Please design the spring that shuts the safety latch on a hoist hook. Everything is measured from the latch's pivot, an M5 screw, with the hook hanging upright.

The screw passes through a boss on the hook, 5 mm thick and central. The latch's two ears are 20 mm apart inside, so the spring lives between boss and ears. The latch's plate has its inner face 6.5 mm from the pivot axis, on the tip side, and runs 47.5 mm down from it. Shut, the plate leans 8.6° outward from vertical; it opens 48.7° inward. The hook's own surface is free to push against about 10 mm behind the pivot and 14 mm below it.

At the latch's free end we want at least 5 N shut and at most 15 N fully open. It works in rain and grit. 20,000 a year.

A coil on each side of the boss keeps the push on the latch even, so I make a double torsion spring from one run of 1.25 mm music wire, zinc plated and baked. The middle loop bears on the hook and the two legs lie along the inside of the plate, meeting it at 1.1°.

The loop is 7 mm wide between wire centres, which leaves 5.8 mm for the 5 mm boss. Each coil has 4.4 turns at 8.5 mm mean diameter, so it is 7.25 mm inside on the 5 mm screw and has room to tighten. Over both coils it measures 19.4 mm of the 20, and 19.8 mm with the latch open. The coils clear the plate by 0.7 mm, but their last turns sit close in the corners between plate and ears. I ask the latch's designer to bend those corners to an inside radius of 1.5 mm at most, as 2.5 mm would foul the wire by about 0.2 mm.

Legs included, the pair gives about 0.37 Nm per radian. Fitted with 38° of wind-up it holds 5.1 N at the latch's end, rising to 11.6 N open, which puts the wire at 1,440 MPa. Wire of 1.2 mm in coils of 7.6 mm mean diameter would hold only 4.2 N shut at the same stress, 0.8 N short of the need. Wire of 1.3 mm would fill the space between the ears, and more wind-up would overstress this wire.

The part in CadQuery (millimetres):

```python
"""Latch spring, drawn as fitted with the latch shut. Free, its legs stand 38° further toward the hook's tip.

The origin is on the axis of the coils, 1.1 mm from the pivot's; x points toward the hook's tip, y up and z along the screw.
"""

from math import cos, radians, sin
import cadquery as cq

SHEET = 1.5
WEB_X = 8
LATCH_SHUT = 8.6
SCREW_D = 5
WIRE, LOOP_L, LOOP_W, LOOP_R, LOOP_ANGLE = 1.25, 17, 7, 2.4, -24
COIL_D = 8.5
COIL_PITCH = 1.27
COIL_TURNS = 4
LEG_SPLAY = 1.1  # the legs meet the inside of the web at this angle
COIL_SHIFT = (COIL_D - WIRE - SCREW_D) / 2  # the loop pushes the coils against the screw
LEG_ANGLE = LATCH_SHUT + LEG_SPLAY
LEG_GAP = WEB_X - SHEET - (COIL_D + WIRE) / 2 - COIL_SHIFT * cos(radians(LATCH_SHUT - LOOP_ANGLE))
LEG_L = LEG_GAP / sin(radians(LEG_SPLAY))
WRAP = 360 * COIL_TURNS + 180 + LOOP_ANGLE - LEG_ANGLE


def polar(radius, angle):
    return cq.Vector(radius * cos(radians(angle)), radius * sin(radians(angle)), 0)


def coil_point(angle):
    """A point of the coil on the +Z side, so many degrees of wrap from the loop."""
    return polar(COIL_D / 2, 180 + LOOP_ANGLE - angle) + cq.Vector(0, 0, LOOP_W / 2 + COIL_PITCH * angle / 360)


def flip(point):
    """The same point on the other side of the XY plane."""
    return cq.Vector(point.x, point.y, -point.z)


LOOP_WAY, LEG_WAY = polar(1, LOOP_ANGLE - 90), polar(1, LEG_ANGLE - 90)
LOOP_END = polar(COIL_D / 2, 180 + LOOP_ANGLE) + LOOP_WAY * LOOP_L
LEG_END = coil_point(WRAP) + LEG_WAY * LEG_L

corner, across = LOOP_END + cq.Vector(0, 0, LOOP_W / 2), cq.Vector(0, 0, LOOP_R)
bend_start, bend_end = corner - across, corner - LOOP_WAY * LOOP_R
coil = [coil_point(WRAP * k / 64) for k in range(65)]
flipped_coil = [flip(point) for point in reversed(coil)]

# from one leg's end, round the loop, to the other leg's end
path = cq.Wire.assembleEdges(
    [
        cq.Edge.makeLine(flip(LEG_END), flipped_coil[0]),
        cq.Edge.makeSpline(flipped_coil, tangents=[-LEG_WAY, LOOP_WAY], scale=False),
        cq.Edge.makeLine(flipped_coil[-1], flip(bend_end)),
        cq.Edge.makeTangentArc(flip(bend_end), LOOP_WAY, flip(bend_start)),
        cq.Edge.makeLine(flip(bend_start), bend_start),
        cq.Edge.makeTangentArc(bend_start, across, bend_end),
        cq.Edge.makeLine(bend_end, coil[0]),
        cq.Edge.makeSpline(coil, tangents=[-LOOP_WAY, LEG_WAY], scale=False),
        cq.Edge.makeLine(coil[-1], LEG_END),
    ]
)

result = (
    cq.Workplane(cq.Plane(origin=flip(LEG_END), normal=-LEG_WAY))
    .circle(WIRE / 2)
    .sweep(path, transition="transformed")
)
```
